A pool robot's control knob shows its state by three lit arcs on top, and this part brings the light there from fixed LEDs under a clear roof. Heights count from that roof: the knob's inner ceiling is at 14.8 mm and its dial at 16.6 mm, with three slots between them, 2.2 mm wide and 81 degrees long, at 9 mm radius. A closed rim round the dial, from 13 mm radius, stands at 17 mm. The knob turns 90 degrees and is pushed down 0.8 mm; its stem is 7.8 mm across, a fixed collar 12.6 mm across stands 4 mm high round it, and other parts begin at 9.9 mm radius. It works wet and in the sun. One per robot makes 20,000 a year.

The LEDs stand still while the knob turns, so three separate light pipes would line up in some settings and go dark in others. A closed ring collects the light at every angle and passes it to all three arcs.

The ring runs from 4 mm height up to the ceiling. Pressed, it still stands 3.2 mm above the roof. It lies between 7.6 and 9.5 mm radius at the bottom, clear of the collar inside and of the parts outside, and widens inward toward the top, where it bears on the ceiling and is glued.

From there three arcs, 2 mm wide and 80 degrees long, rise through the slots with 0.1 mm at each side. They end at 16.7 mm, just proud of the dial, so that the slots leave no hollows in it. The rim round the dial is 0.3 mm higher still, so a film of water can stand on them; the light passes through it. Polycarbonate is tough enough for a part that fingers press. It must be a UV-stabilised grade, as the plain one yellows in the sun and would dim the arcs. Ring and arcs come from one simple mould.

The part in FreeCAD (millimetres):

```python
"""Knob light ring."""

import FreeCAD as App
import Part
from FreeCAD import Vector

KNOB_TOP = 17
ARC_R = 9
ARC_W = 2
ARC_SPAN = 80
Z = Vector(0, 0, 1)


def sector(r0, r1, span, start, end):
    """Ring sector between two radii and two heights, centred on +x."""
    base = Vector(0, 0, start)
    outer = Part.makeCylinder(r1, end - start, base, Z, span)
    inner = Part.makeCylinder(r0, end - start, base, Z)
    return outer.cut(inner).rotated(Vector(), Z, -span / 2)


ARCS = [90 + k * 360 / 3 for k in range(3)]
CEILING = KNOB_TOP - 2.2

base = Vector(0, 0, 4)
light = Part.makeCone(ARC_R + 0.5, ARC_R + 0.6, CEILING - 4, base, Z)
light = light.cut(Part.makeCone(ARC_R - 1.4, ARC_R - 2.2, CEILING - 4, base, Z))

arc = sector(ARC_R - ARC_W / 2, ARC_R + ARC_W / 2, ARC_SPAN, CEILING, KNOB_TOP - 0.3)
light = light.multiFuse([arc.rotated(Vector(), Z, angle) for angle in ARCS])

result = light.removeSplitter()
Part.show(result)
```
